Design the door that closes the mouth of a vacuum tube. Every batch it draws back 90 mm and is lifted 680 mm, so weight counts. Four per line, 240 a year.

Datum: the door's centre on its vacuum side.

- **Tube mouth:** a flat flange of 900 mm diameter with an 8 mm FKM ring, mean diameter 845 mm, in a groove 6.2 mm deep. The ring must stay below 100 °C; the flange is water-cooled.
- **Vacuum side:** four shafts at (±240, ±216) mm with M10 studs 17 mm long. Each carries a 201 N spring.
- **Outside:** an air cylinder's rod at the centre pushes with 4.7 kN. Guide pins stand at ±300 mm on the horizontal axis. All three have M16 × 1.5 ends 17 mm long.
- **Room:** tie bolts with their nuts come to within 455 mm on the left and right; a yoke stands 137 mm outside the sealing face.

Air presses on the evacuated door with 0.101 MPa. A crane must be able to hold it upright.

The air's force, 0.101 MPa × π/4 × 845² = 57 kN, and the blind threads set the thickness.

At 35 mm a plain disc sees 1.24 × 0.101 × (422.5 / 35)² = 18 MPa, and I estimate another 10 MPa from the cylinder's push at the centre. Three times the sum at a tapped hole is 84 MPa, against a yield of 240 MPa. The M16 holes, 19 mm of thread and 4.5 mm of run-out, leave 11.5 mm of solid metal, so no thread opens a leak into the vacuum.

6061 makes the door π/4 × 900² × 35 mm × 2.7 g/cm³ = 60 kg; steel would weigh nearly three times as much on every lift. Aluminium also carries heat well to the cooled flange, which helps the seal.

The disc is turned to 900 mm, the flange's size, 5 mm clear of the tie bolts' nuts. Its vacuum side is flat to the rim and left bare, and squeezes the ring by (8 − 6.2) / 8 = 22.5%. The outer edge has an 8 mm bevel. An M12 thread in the top of the rim takes a lifting eye.

The model, in CadQuery:

```python
"""Chamber door. Origin at the centre of the outer face, y up; z runs toward the vacuum side, which lies at z = DOOR_THICK."""

import cadquery as cq

DOWN = (0, 0, -1)
BOTH = (-1, 1)
EYE_BOLT = (12, 1.75, 20)  # thread, pitch and depth of a lifting point


def corners(dx, dy):
    return [(i * dx, j * dy) for i in BOTH for j in BOTH]


MOUTH_D = 900
DOOR_THICK = 35
DOOR_BEVEL = 8
DOOR_EYE = (0, MOUTH_D / 2, (DOOR_THICK + DOOR_BEVEL) / 2)
SHOWER_SHAFTS = corners(240, 216)
STUD_DEPTH = 19
DOOR_PIN_X = 300


def drill(body, plane, points, d, depth):
    """Blind holes along the plane's normal."""
    return body.cut(cq.Workplane(plane).pushPoints(points).circle(d / 2).extrude(depth))


def tap(body, plane, points, d, pitch, depth):
    """Blind threads, with the core hole three pitches deeper."""
    body = drill(body, plane, points, d, depth)
    return drill(body, plane, points, round(d - pitch + 0.01, 1), depth + 3 * pitch)


DOOR_PINS = [(k * DOOR_PIN_X, 0) for k in BOTH]


def make_chamber_door():
    lid = cq.Workplane("XY").circle(MOUTH_D / 2).extrude(DOOR_THICK).faces("<Z").edges().chamfer(DOOR_BEVEL)
    top = cq.Plane(origin=(0, 0, DOOR_THICK), xDir=(1, 0, 0), normal=DOWN)
    lid = tap(lid, top, SHOWER_SHAFTS, 10, 1.5, STUD_DEPTH)
    lid = tap(lid, cq.Plane.named("XY"), [(0, 0), *DOOR_PINS], 16, 1.5, STUD_DEPTH)
    return tap(lid, cq.Plane.named("XZ", origin=DOOR_EYE), [(0, 0)], *EYE_BOLT)


result = make_chamber_door()
```
